Each of a desktop robot's two front feet supports a 135 g body, must grip the desk when a rear key is pushed with 0.7 N, and must survive a 50 N forward pull; 100,000 are needed a year, in an accent colour. With the datum at the centre of its seat in the body, 12 mm above the desk, the foot enters a round socket that is 11.2 mm across at the floor and widens forward, and the body's face plane lies 5 mm ahead. The foot is splayed 6° outward. It is carried by a rigid glass-filled nylon core on the same axis: a 4.6 mm stem with small wings, ending in a flange 13 wide, 9 high and 1.6 mm thick whose front is 10 mm ahead of the seat, pierced by two 2 mm holes.

Grip and drops both call for a soft foot, so it is self-bonding silicone, compression moulded directly over the core. The silicone closes round the flange and through its two holes, so it is locked as well as bonded. In a 50 N pull the flange's net area of about 70 mm² sees 0.7 MPa.

The ankle is an 11 mm cylinder with a chamfered end, to enter the socket easily. Ahead of it the foot swells to a pad 17.8 wide and 20.6 mm high. The sole faces forward and tips 22° down, so it shows from the front while its lower edge rests on the desk. That edge is rounded to 0.8 mm.

The pad is 8.2 mm thick and its back is drawn in by 2 mm. A cup in the mould forms the sole, so no flash line crosses the visible side.

The part in CadQuery (millimetres):

```python
"""Foot."""

import math
import cadquery as cq

BOSS_DRAFT, LEAD_IN = 1.2, 0.5
ANKLE_D = 11
SOLE_W, SOLE_H, SOLE_FULL, SOLE_EDGE = 17.8, 20.6, 2.4, 0.8
SOLE_AHEAD, SOLE_BELOW, SOLE_TILT = 13.3, 2.8, 22
PAD_ROWS = ((0, 0.2), (2.1, 0), (4.3, 0), (6.5, 0.5), (8.2, 2))  # depth behind the sole, inset
CORE_D, CORE_L, CORE_HOLLOW = 4.6, 10, 2.2
WING_SPAN, WING_T, WING_DROP = 8, 1.4, 1
FLANGE_W, FLANGE_H, FLANGE_T, FLANGE_HOLE, FLANGE_HOLE_AT = 13, 9, 1.6, 2, (4, 1.2)
SPIGOT_L = 1.5
SCREW_L = 6
PILOT_L = SCREW_L + 0.5
POST_DRAFT = 0.5


def from_front(y, z=0):
    """A plane across the body that looks forward."""
    return cq.Workplane("XZ", origin=(0, y, z))


def squircle(width, height, full):
    """A rounded square with crowned sides; full is one number, or two for above and below."""
    turns = [math.radians(a) for a in (0, 12, 23, 32, 39, 45, 51, 58, 67, 78, 90)]
    half = []
    for way, power in zip((1, -1), full if isinstance(full, tuple) else (full, full)):
        reach = [(math.cos(t) ** power + math.sin(t) ** power) ** (-1 / power) for t in turns]
        points = [cq.Vector(r * math.cos(t), way * r * math.sin(t), 0) for r, t in zip(reach, turns)]
        half.append(cq.Edge.makeSpline(points, tangents=[cq.Vector(0, way, 0), cq.Vector(-1, 0, 0)]))
    outline = cq.Wire.assembleEdges(half + [edge.mirror("YZ") for edge in half])
    stretch = cq.Matrix([[width / 2, 0, 0, 0], [0, height / 2, 0, 0], [0, 0, 1, 0]])
    return cq.Face.makeFromWires(outline).clean().transformGeometry(stretch).outerWire()


def spigot_outline(play=0):
    """A boss with two wings below its axis, so that a foot goes in one way up."""
    return (
        cq.Sketch()
        .circle(CORE_D / 2 + play)
        .push([(0, -WING_DROP)])
        .rect(WING_SPAN + 2 * play, WING_T + 2 * play)
        .reset()
        .clean()
        .vertices(">X or <X")
        .fillet(0.3 + play)
        .reset()
    )


def sole_plane():
    tilt = math.radians(SOLE_TILT)
    return cq.Plane((0, -SOLE_AHEAD, -SOLE_BELOW), (1, 0, 0), (0, -math.cos(tilt), -math.sin(tilt)))


def foot_shape():
    """A pad on a short ankle; the origin is the ankle's seat in the shell."""
    sole = sole_plane()
    rows = [
        squircle(SOLE_W - 2 * inset, SOLE_H - 2 * inset, SOLE_FULL).moved(sole.location * cq.Location((0, 0, -depth)))
        for depth, inset in PAD_ROWS
    ]
    pad = (
        cq.Workplane(obj=cq.Solid.makeLoft(rows))
        .faces(cq.selectors.NearestToPointSelector(sole.origin.toTuple()))
        .edges()
        .fillet(SOLE_EDGE)
    )
    ankle = from_front(0).circle(ANKLE_D / 2).extrude(SOLE_AHEAD - 4.5)
    return pad.union(ankle).faces(">Y").edges().chamfer(LEAD_IN)


def core_shape():
    """The foot's core without its pilot hole: the silicone closes round the flange and through its holes."""
    length = SPIGOT_L + CORE_L - FLANGE_T
    spread = length * math.tan(math.radians(POST_DRAFT))
    post = (
        from_front(SPIGOT_L)
        .placeSketch(spigot_outline(), spigot_outline(spread).moved(cq.Location((0, 0, length))))
        .loft()
    )
    flange = (
        from_front(FLANGE_T - CORE_L)
        .slot2D(FLANGE_W, FLANGE_H)
        .pushPoints([(side * FLANGE_HOLE_AT[0], FLANGE_HOLE_AT[1]) for side in (-1, 1)])
        .circle(FLANGE_HOLE / 2)
        .extrude(FLANGE_T)
    )
    depth = CORE_L + SPIGOT_L - PILOT_L - WING_T
    hollow = cq.Solid.makeCone(
        CORE_HOLLOW / 2,
        CORE_HOLLOW / 2 - depth * math.tan(math.radians(BOSS_DRAFT)),
        depth,
        cq.Vector(0, -CORE_L, 0),
        cq.Vector(0, 1, 0),
    )
    return post.union(flange).cut(cq.Workplane(obj=hollow))


result = foot_shape().cut(core_shape())
```
